One of two side plates of a router's gantry, 20 a year. Datum: cross screw's axis; rearward and up positive, mm.
- Tie plate at the foot: from -176 to 81, underside at -467.
- Beam plate: 27 to 33, heights -156 to 117; tabs 30 x 6 at heights ±60. Its ribs run back to 81.
- Two guide blocks, -23 to 16 and 48 high, centred at ±60, are pushed on from outside after welding.
- A 40 square tube on the axis, welded in, carries the screw's bearing.
- Outer ribs, 25 deep: tabs 30 x 6 at -112 and 36, heights -387 and -207.
- A switch screw with a 5.5 head passes at (-26, -63).
- A 5 cable comes down the outside at -18 and turns inward near the foot.
- A 20 conduit may lie over the top at 58.
- 50 N sideways, shared by both plates: sway under 0.1.

All interfaces lie in one plane, so this is one laser-cut plate of 6 mm S235. Over the 386 mm between the tie and the beam's lower tabs, two bare plates would sway about 0.14 mm under 50 N. The given ribs bring that to about 0.01 mm, so I keep 6 mm and cut slots for their tabs.

The foot is 257 mm wide, like the tie. Above, the front edge slopes back to a 169 mm head. The rear edge stays straight, so the beam's ribs weld along their whole depth.

Two windows of 41 x 51 mm let the blocks through with at least 1 mm all round. A round-ended notch in the lower one passes the switch screw. The tube's window is 40.8 mm square and shifted by 0.4 mm, so that the tube rests against two edges and lies on the axis.

An 8 x 20 mm slot near the foot passes the cable, and pairs of 4 mm holes take its ties. A 36 mm round cut at the top cradles the conduit.

The part in CadQuery (millimetres):

```python
"""Near upright.

x runs rearward and y up, as in the brief, but the cross screw's axis lies at (-22, 617). The outside face is at z = 0.
"""

import math
import cadquery as cq

PLATE = 6
TAB, TAB_PLAY = 30, 0.2  # tabs and slots locate the plates for welding


def grid(xs, ys):
    return [(x, y) for x in xs for y in ys]


def pair(middle, apart):
    return (middle - apart / 2, middle + apart / 2)


RAIL_HEIGHT = 27
BLOCK_CENTRE = 23
TRIP_AT = 41
TRIP_WAY = 9
X_RAIL_Z = 100
X_AXIS_Z = X_RAIL_Z + RAIL_HEIGHT
UPRIGHT_TOP = 734
TIE_Z = X_AXIS_Z + BLOCK_CENTRE
GANTRY_FRONT, GANTRY_REAR = -198, 59
KNEE_Z, HEAD_FRONT, NECK_Z, BROW_Z, CROWN_FRONT = 384, -110, 601, 691, -74
CRADLE_AT, CRADLE_D = (36, 701), 36
Y_AXIS_Y, Y_AXIS_Z, Y_RAILS_APART = -22, 617, 120
Y_RAIL_ZS = pair(Y_AXIS_Z, Y_RAILS_APART)
BEAM_Y = Y_AXIS_Y + RAIL_HEIGHT
UPRIGHT_WINDOW, UPRIGHT_WINDOW_Y = (41, 51), Y_AXIS_Y - 3.5
UPRIGHT_HOLES = [(-78, 671), (-165, 399), (-165, 180), (-62, 180), (36, 399)]
RIB_TABS = (230, 410)
FRONT_RIB_Y = -134
REAR_RIB_Y = 14
LEAD_Y = -40
TIE_HOLES_APART = 12
TIE_HOLE_D = 4
LEAD_WAY_Z = 169
CABLE_TIE_ZS = [184 + 88 * k for k in range(4)]
CRADLE_TIE_HOLES = grid((28, 48), [657])
BRACKET_W = 40
BRACKET_PLAY = 0.8  # the tube stands in a window of the upright, against two of its edges and flush inside
CARRIAGE_Y = Y_AXIS_Y - BLOCK_CENTRE
Y_SWITCH_Y = CARRIAGE_Y - PLATE / 2
Y_SWITCH_Z = 513
Y_TRIP_Z = Y_SWITCH_Z + TRIP_AT
TIE_HOLES = grid(pair(LEAD_Y, TIE_HOLES_APART), CABLE_TIE_ZS)
NEAR_SMALL_HOLES = TIE_HOLES + CRADLE_TIE_HOLES


def at_corners(points):
    return lambda e: any(math.dist((e.Center().x, e.Center().y), p) < 0.01 for p in points)


head = [(CRADLE_AT[0] - CRADLE_D / 2, UPRIGHT_TOP), (CROWN_FRONT, UPRIGHT_TOP), (HEAD_FRONT, BROW_Z)]
knees = [(HEAD_FRONT, NECK_Z), (GANTRY_FRONT, KNEE_Z)]

outline = (
    cq.Workplane("XY")
    .moveTo(GANTRY_FRONT, TIE_Z)
    .lineTo(GANTRY_REAR, TIE_Z)
    .lineTo(GANTRY_REAR, CRADLE_AT[1])
    .lineTo(CRADLE_AT[0] + CRADLE_D / 2, CRADLE_AT[1])
    .threePointArc((CRADLE_AT[0], CRADLE_AT[1] - CRADLE_D / 2), (head[0][0], CRADLE_AT[1]))  # the conduit lies in this cradle
)
for point in head + knees:
    outline = outline.lineTo(*point)

upright = outline.close().extrude(PLATE)
upright = upright.edges("|Z").filter(at_corners(head)).fillet(5)
upright = upright.edges("|Z").filter(at_corners(knees)).fillet(30)

result = (
    cq.Workplane("XY")
    .add(upright.val())
    # the blocks go on through these
    .pushPoints(grid([UPRIGHT_WINDOW_Y], Y_RAIL_ZS))
    .rect(*UPRIGHT_WINDOW)
    .cutBlind(PLATE)
    .pushPoints(grid([BEAM_Y + PLATE / 2], Y_RAIL_ZS) + grid((FRONT_RIB_Y, REAR_RIB_Y), RIB_TABS))
    .rect(PLATE + TAB_PLAY, TAB + TAB_PLAY)
    .cutBlind(PLATE)
    # the trip screw passes this notch
    .pushPoints([(Y_SWITCH_Y + TRIP_WAY / 2, Y_TRIP_Z)])
    .slot2D(2 * TRIP_WAY, TRIP_WAY)
    .cutBlind(PLATE)
    .pushPoints([(LEAD_Y, LEAD_WAY_Z)])
    .slot2D(20, 8, 90)
    .cutBlind(PLATE)
    .pushPoints([(Y_AXIS_Y + BRACKET_PLAY / 2, Y_AXIS_Z + BRACKET_PLAY / 2)])
    .rect(BRACKET_W + BRACKET_PLAY, BRACKET_W + BRACKET_PLAY)
    .cutBlind(PLATE)
    .pushPoints(UPRIGHT_HOLES)
    .circle(8 / 2)
    .cutBlind(PLATE)
    .pushPoints(NEAR_SMALL_HOLES)
    .circle(TIE_HOLE_D / 2)
    .cutBlind(PLATE)
)
```
